- Foot of a bench-top robot arm. It carries about 1 kg and houses the power board. Datum: centre of the foot, table at z 0, rear +y.
- Lid: 115 x 115, corners R5, underside at z 44. Its lips, 109.8 square outside, hang 2 mm lower; they are cut away up to 8 mm to each side of every screw's centre, in x and y, and at +x from y 19 to 41 for the wires. M3 screws at (±51.5, ±51.5) and (51.5, 0) reach 4 mm below the lid.
- Circuit board, 80 x 66: underside at z 8, M3 screws at (±35, 11) and (±35, -45).
- Rear wall, power inlet at x -22, z 22: body 16 x 8.5, two 2.9 tapping screws 25 apart that reach 7 mm in.
- Rear wall, snap-in switch at x 18, z 22: body 27.8 x 10.6, barbs 2.45 behind its flange.
- Fifteen 1.3 mm wires leave in two layers under the lid, at +x, y 30.
- Tipping moment: 0.7 N m. Indoors.
- 5 a year.

The loads are small, so the fittings shape this box. At five a year it is printed in PLA, standing on its floor; only the rear openings need props.

Walls and floor are 2.4 mm. The switch sets that: its barbs snap in 2.45 behind the flange. The inlet's screws need more, so a pad behind it brings the wall to 7 mm. Both openings leave 0.2 a side.

Screws cut straight into PLA wear out when the lid comes off often, so the M3 screws go into melted-in brass inserts. The lid's five stand in full-height bosses, with 4 mm of plastic round each 4 mm hole toward the walls and the inside. The holes are 6.5 deep, which leaves room for displaced plastic. Four posts lift the board to z 8; their holes end at the floor's upper face, so the underside stays closed.

A notch 16 wide and 6 deep in the rim lets the wires out, so they can be laid in before the lid closes.

The part in CadQuery (millimetres):

```python
"""Base box."""

import cadquery as cq

SNUG = 0.2  # between pieces that are pushed together or glued
PILOT_D = 2.3
INSERT_D, INSERT_L, INSERT_HOLE_L = 4, 4, 6.5
BASE_W, BASE_H, BASE_R = 115, 48, 5
BASE_WALL, LID_T = 2.4, 4
BOX_H = BASE_H - LID_T
LID_PITCH, LID_BOSS_D = 103, 9
LID_SCREWS = [(sx * LID_PITCH / 2, sy * LID_PITCH / 2) for sx in (-1, 1) for sy in (-1, 1)] + [(LID_PITCH / 2, 0)]
INLET_AT, SWITCH_AT = (-22, 22), (18, 22)  # x and z on the rear wall
INLET_BODY, INLET_PITCH = (16, 8.5), 25  # XT60E-M panel plug
SWITCH_BODY = (27.8, 10.6)
OUTLET_Y, OUTLET_W, OUTLET_H = 30, 16, 6  # notch for two layers of jumpers
BOARD_AT = (0, -17, 8)
BOARD_SCREWS = [(sx * 35, sy * 28) for sx in (-1, 1) for sy in (-1, 1)]

REAR_WALL = cq.Workplane("XZ", origin=(0, BASE_W / 2, 0))
BOARD = cq.Workplane("XY", origin=BOARD_AT)
TOP = cq.Workplane("XY", origin=(0, 0, BOX_H))

inside = BASE_W - 2 * BASE_WALL
posts = (
    cq.Workplane("XY", origin=(0, 0, BASE_WALL))
    .pushPoints(LID_SCREWS)
    .rect(LID_BOSS_D + 3, LID_BOSS_D + 3)
    .extrude(BOX_H)
    .edges("|Z")
    .fillet(LID_BOSS_D / 2)
)
room = cq.Workplane("XY", origin=(0, 0, BASE_WALL)).rect(inside, inside).extrude(BOX_H).cut(posts)

# pad behind the inlet
pad = cq.Workplane("XY", origin=(INLET_AT[0], BASE_W / 2 - 4, 1)).box(
    INLET_PITCH + 9, 6, INLET_AT[1] + INLET_BODY[1] / 2 + 2, centered=(True, True, False)
)

inlet = REAR_WALL.pushPoints([INLET_AT]).rect(INLET_BODY[0] + 2 * SNUG, INLET_BODY[1] + 2 * SNUG).extrude(10)
switch = REAR_WALL.pushPoints([SWITCH_AT]).rect(SWITCH_BODY[0] + 2 * SNUG, SWITCH_BODY[1] + 2 * SNUG).extrude(10)
inlet_screws = [(INLET_AT[0] + side * INLET_PITCH / 2, INLET_AT[1]) for side in (-1, 1)]
outlet = cq.Workplane("XY", origin=(BASE_W / 2, OUTLET_Y, BOX_H)).box(4 * BASE_WALL, OUTLET_W, 2 * OUTLET_H)

result = (
    cq.Workplane("XY")
    .rect(BASE_W, BASE_W)
    .extrude(BOX_H)
    .edges("|Z")
    .fillet(BASE_R)
    .faces("<Z")
    .edges()
    .chamfer(0.5)
    .cut(room)
    .union(BOARD.pushPoints(BOARD_SCREWS).circle(LID_BOSS_D / 2).extrude(-(BOARD_AT[2] - 1)))
    .union(pad)
    .cut(inlet)
    .cut(switch)
    .cut(outlet)
    .cut(TOP.pushPoints(LID_SCREWS).circle(INSERT_D / 2).extrude(-INSERT_HOLE_L))
    .cut(BOARD.pushPoints(BOARD_SCREWS).circle(INSERT_D / 2).extrude(-(INSERT_L + 1.6)))
    .cut(REAR_WALL.pushPoints(inlet_screws).circle(PILOT_D / 2).extrude(8))
)
```
